All the exhaust gas of a 1.6 engine goes through this tube, from the muffler's second chamber, across the third, into the fourth. On the way it should bleed pulses into the third chamber through small holes, at least a third of its bore's area in total.

Along the body from its middle: the second chamber ends at a baffle at -82, the fourth begins at one at 145, and an end cap closes the fourth at 293. Both baffles have collars, 50.2 in the bore, 8 long, pointing right. The bore mustn't be tighter than 1,735 mm². The tube gets up to 300 K hotter than the shell that holds the baffles. 3,000 a year; we have a turret press and rolls.

Thirty-six holes in each of 3,000 tubes is 108,000 a year, too many to drill in round tube. I punch them in flat strip on the turret press, then roll the strip and butt weld it.

The strip is 1.2 aluminised DC01, rolled to 50 outside. That leaves a 47.6 bore, or 1,780 mm², just over the limit. The holes are 5 across, in three rings of twelve, 8 apart: 707 mm², or 40% of the bore. They start 50 from the left end, well inside the third chamber. The rings are turned half a step from the seam, which leaves a plain band for the weld.

It is 310 long. Ten millimetres stand out into the second chamber, and the other end stops 75 short of the cap, ample for the gas to turn. The tube is welded in the left collar only. In the right one it has 0.2 play and slides as it grows, by about 0.8 mm between the baffles.

The model, in CadQuery:

```python
"""Pass tube. z runs to the right along its axis, from its left end, which lies at -92 from the middle of the body."""

import cadquery as cq

BUTT_SEAM = 0.1  # the pass tube is rolled until its edges are this close, and welded flush
PERF_D, PERF_PITCH = 5, 8  # perforations
PASS_D, PASS_T, PASS_L = 50, 1.2, 310  # outside diameter, wall and length
PATCH_FROM, PATCH_RINGS, PATCH_HOLES = 50, 3, 12  # its holes into the third chamber damp the drone

rolled = cq.Workplane("XY").circle(PASS_D / 2).circle(PASS_D / 2 - PASS_T).extrude(PASS_L)
rolled = rolled.cut(
    cq.Workplane("XY").box(PASS_D, BUTT_SEAM, PASS_L, centered=(False, True, False))  # welded shut
)

# one row of holes along the tube, cut from the axis outwards
row = (
    cq.Workplane("YZ")
    .pushPoints([(0, PATCH_FROM + ring * PERF_PITCH) for ring in range(PATCH_RINGS)])
    .circle(PERF_D / 2)
    .extrude(PASS_D)
)
for i in range(PATCH_HOLES):
    rolled = rolled.cut(row.rotate((0, 0, 0), (0, 0, 1), (i + 0.5) * 360 / PATCH_HOLES))

result = rolled
```
